The working surface of a wrist-training table. Datum: the table's centre, x across, y towards the patient.

- Supports, all level: crossbars 30 wide at y −268 and 30, side beams as wide at x ±386, and between the beams the turning units' carrier, from y −97 to 13. M5 threads at x ±125 and ±340, y −268, and x ±340, y −10.
- Two turning units at (±170, −35): each needs a round opening for a 113.6 body; its 144 flange lies on top, with four small screws on a 133 circle, on the diagonals but turned 5° anticlockwise at x −170 and 5° clockwise at x 170, seen from above.
- A sensor ahead of each unit, 35 wide, stands 10 above the supports and reaches 61 from the axis; its cable needs room to 80.
- Touch display at (0, −208): 127 × 100, underside 6 below the surface, a 100 × 60 box beneath; frame screws at 148 × 70.
- Stop switches at (±293, −236): 38 × 30 below, plate screws 55 apart.
- Stay within x ±465, y −310 to 50.
- Load 500 N, wet wiping. 20 a year.

This is a panel full of openings at 20 a year, so I route it from 15 mm veneered plywood and varnish it. It measures 900 × 348 mm.

Leaning is worst on a corner, 49 mm outside the side beam: 500 N there gives 24.5 N m. Spread at 45°, over only 49 mm of width, that means 13 MPa; plywood breaks at about 30 or more.

Between the supports, leaning is worst beside the display. Over the 156 mm between the front crossbar and the turning units' carrier, 500 N gives 19.5 N m. Even if only the 84 mm of width between the display's pocket and the sensor's carried it, that would mean 6.2 MPa.

The sensors set the thickness. Pockets 11.5 mm deep in the underside clear them by 1.5 mm and leave a 3.5 mm roof, so the surface stays closed above them. They reach 85 mm from each axis for the cable.

The wells are 114 mm. The display sits in a pocket 6 mm deep, on a ledge round a 108 × 68 opening. The switches get 41 × 33 openings. Board screws are countersunk, and the plate and flange screws have blind 2 mm pilots, so they open no path for water. The underside pockets are cut first, then the board is turned over. The top edge has a 1 mm chamfer.

CAD program (FreeCAD, mm):

```python
"""Main board."""

import math
import FreeCAD as App
import Part
from FreeCAD import Vector

SIDES = (-1, 1)  # the patient's right, then left
WIDE_TUBE = (60, 30)
TOP_Z = 720
TOP_W = 900
TOP_D = 600
BOARD_T = 15
BOARD_R = 4
BOARD_EDGE = 1
SEAM = (48, 53)
MAIN_D = SEAM[0] + TOP_D / 2
MAIN_Y = SEAM[0] - MAIN_D / 2
FRONT_Y = -283  # front face of the front crossbar
FRONT_TUBE_Y = FRONT_Y + WIDE_TUBE[1] / 2
WOOD_PILOT = (2, 11)
FRONT_SCREW_XS = (-340, -125, 125, 340)
REAR_SCREWS = [(s * FRONT_SCREW_XS[-1], -10) for s in SIDES]
BOARD_SCREWS = [(x, FRONT_TUBE_Y) for x in FRONT_SCREW_XS] + REAR_SCREWS
AXIS_X = 170
AXIS_Y = -35
WRIST_RANGE = (-70, 80)  # degrees of extension and flexion that each turning unit allows
WELL_D = 114
READER_POCKET = (44, 85, 11.5)  # width, reach from the axis, depth
SPILL_SCREW_R = 66.5
PANEL_Y = -208
BEZEL = (165, 125, 8)
BEZEL_LIP = 2
DISPLAY = (127, 100, 10)  # 5.6 inch touch module
DISPLAY_POCKET = (DISPLAY[0] + 0.6, DISPLAY[1] + 0.6)
DISPLAY_OPENING = (108, 68)
POCKET_R = 4
GASKET_GAP = 2  # thickness of the gasket between the display and its frame, when squeezed
DISPLAY_Z = TOP_Z + BEZEL[2] - BEZEL_LIP - GASKET_GAP - DISPLAY[2]
BEZEL_SCREWS = (148, 70)
BUTTON_X = 293
BUTTON_Y = -236
BUTTON_SCREW_PITCH = 55
BUTTON_OPENING = (41, 33)
CLEAR = {3: 3.4, 4: 4.5, 5: 5.5, 6: 6.6, 8: 9}
FLAT_HEAD = 2.24  # ISO 10642 head, in diameters


def polar(radius, angle):
    return radius * math.cos(math.radians(angle)), radius * math.sin(math.radians(angle))


def circle_of(radius, count, start=0):
    return [polar(radius, start + 360 * k / count) for k in range(count)]


def rounded_box(width, depth, radius, x, y, bottom, top):
    """A box centred on x and y, with its upright edges rounded."""
    box = Part.makeBox(width, depth, top - bottom, Vector(x - width / 2, y - depth / 2, bottom))
    middle = (bottom + top) / 2
    return box.makeFillet(radius, [e for e in box.Edges if abs(e.CenterOfMass.z - middle) < 0.01])


def turned(profile):
    """A solid turned about Z, from the corners of its section as (diameter, z)."""
    points = [Vector(d / 2, 0, z) for d, z in profile]
    face = Part.Face(Part.makePolygon(points + points[:1]))
    return face.revolve(Vector(0, 0, 0), Vector(0, 0, 1), 360)


def drilled(d, depth):
    """A blind hole below z = 0, with the drill's point."""
    return turned([(0, 0), (d, 0), (d, -depth), (0, -depth - 0.3 * d)])


def countersunk(d, head_d):
    """A through hole below z = 0, with a 90 degree countersink."""
    return turned([(0, 0), (head_d, 0), (d, -(head_d - d) / 2), (d, -BOARD_T), (0, -BOARD_T)])


AXES = [(s * AXIS_X, AXIS_Y) for s in SIDES]
BUTTONS = [(s * BUTTON_X, BUTTON_Y) for s in SIDES]
SPILL_TURNS = [-s * sum(WRIST_RANGE) / 2 for s in SIDES]  # each turning unit's flange is turned to the middle of its wrist's range
SPILL_PILOTS = [(x + dx, y + dy) for (x, y), turn in zip(AXES, SPILL_TURNS) for dx, dy in circle_of(SPILL_SCREW_R, 4, 45 + turn)]

# its top on z = 0, with the desk's x and y
board = rounded_box(TOP_W, MAIN_D, BOARD_R, 0, MAIN_Y, -BOARD_T, 0)
board = board.makeChamfer(BOARD_EDGE, [e for e in board.Edges if abs(e.CenterOfMass.z) < 0.01])

openings = [Part.makeCylinder(WELL_D / 2, BOARD_T, Vector(x, y, -BOARD_T)) for x, y in AXES]
openings += [rounded_box(*BUTTON_OPENING, POCKET_R, x, y, -BOARD_T, 0) for x, y in BUTTONS]
openings.append(rounded_box(*DISPLAY_OPENING, POCKET_R, 0, PANEL_Y, -BOARD_T, 0))
board = board.cut(openings)

board = board.cut(rounded_box(*DISPLAY_POCKET, POCKET_R, 0, PANEL_Y, DISPLAY_Z - TOP_Z, 0))

board = board.cut([
    rounded_box(*READER_POCKET[:2], POCKET_R, x, y - READER_POCKET[1] / 2, -BOARD_T, -BOARD_T + READER_POCKET[2])
    for x, y in AXES
])

screw_hole = countersunk(CLEAR[5], 2 * FLAT_HEAD * 2.5)
holes = [screw_hole.translated(Vector(x, y, 0)) for x, y in BOARD_SCREWS]
holes += [
    Part.makeCylinder(CLEAR[3] / 2, BOARD_T, Vector(i * BEZEL_SCREWS[0] / 2, PANEL_Y + j * BEZEL_SCREWS[1] / 2, -BOARD_T))
    for i in SIDES for j in SIDES
]
pilot = drilled(*WOOD_PILOT)
holes += [pilot.translated(Vector(x + s * BUTTON_SCREW_PITCH / 2, y, 0)) for x, y in BUTTONS for s in SIDES]
holes += [pilot.translated(Vector(x, y, 0)) for x, y in SPILL_PILOTS]
board = board.cut(holes)

result = board
Part.show(result)
```
